- What it does: holds the outer rings of a motor shaft's bearing pair in their housing, and keeps the gear's grease out of them without rubbing.
- Datum: the housing's front face, round a 52 mm bore. The first bearing's face lies 1 mm inside, less a few hundredths: the spacers between the two bearings are ground so that the clamp meets the outer ring before the housing, and presses on it.
- Bearing: its outer ring's face runs from 47.2 to 52 mm in diameter; the inner ring, up to 44.8 mm, turns and must not be touched.
- Shaft side: a 44 mm hub passes through the middle at up to 133 rpm.
- Housing threads: four M3 on a 62 mm circle, at 45°, 135° and so on.
- Room: a 70 mm pocket; the wave generator turns 8 mm in front of the datum, and screw heads must clear it too.
- Thrust: about 250 N either way, an estimate.
- Quantity: six a year.

A rubbing seal would add drag and wear, so the bore itself is the seal. At 44.5 mm it leaves 0.25 mm round the turning hub.

The clamp is a turned titanium ring, 69 mm across and 3 mm thick. With M3 heads 3 mm high it takes 6 of the 8 mm in front, leaving 2 mm to the wave generator. A nose of 51.8 mm enters the housing's bore by 1 mm and presses only on the outer ring. Inside a diameter of 48 mm its face is cut back by 0.5 mm, which keeps it off the inner ring.

Four M3 screws share the thrust, about 63 N each. Everything but the four holes is turned.

The part in OpenSCAD (millimetres):

```openscad
// Large input clamp. The housing's front face, the datum, lies at z = 59, and z rises into the housing.

$fn = 96;

CLEAR_3 = 3.4;
FLANGE_PLAY = 0.1;
SEAL_GAP = 0.25;  // of the gap seals round the gear's grease and the brake's dust; their faces carry an anti-creep film
LEAD = 0.5;  // lead-in chamfer
CUP_FROM = 8;
CLAMP_THICK = 3;

// All round sizes are radii.
cup_length = 44;
journal = 20;  // input bearings' bore

gear_to = CUP_FROM + cup_length;
journal_outside = journal + 6;
journal_from = gear_to + 8;
collar = journal + 2;

eps = 0.01;

function xy(p) = [p[0], p[1]];

// The corners of an outline; a third number breaks that corner.
function chamfered(points) =
    let (n = len(points))
    [for (i = [0 : n - 1])
        let (point = points[i], here = xy(point))
        each len(point) == 3
            ? [for (k = [i + n - 1, i + 1])
                let (leg = xy(points[k % n]) - here)
                here + leg / norm(leg) * point[2]]
            : [here]];

// Places on a bolt circle.
module circle_of(r, count, start) {
    for (k = [0 : count - 1])
        rotate([0, 0, start + 360 * k / count])
            translate([r, 0, 0])
                children();
}

// Its bore is a gap seal on the wave generator's hub.
module input_clamp_profile() {
    seat = journal_from - 1;
    r = journal_outside;
    bore = collar + SEAL_GAP;
    polygon(chamfered([
        [bore, seat - CLAMP_THICK, 0.3],
        [r + 8.5, seat - CLAMP_THICK, 0.3],
        [r + 8.5, seat, LEAD],
        [r - FLANGE_PLAY, seat],
        [r - FLANGE_PLAY, journal_from, 0.3],
        [r - 2, journal_from],
        [r - 2, seat + 0.5],
        [bore, seat + 0.5]
    ]));
}

difference() {
    rotate_extrude()
        input_clamp_profile();
    translate([0, 0, journal_from - 1 - CLAMP_THICK - eps])
        circle_of(journal_outside + 5, 4, 45)
            cylinder(d = CLEAR_3, h = CLAMP_THICK + 2 * eps);
}
```
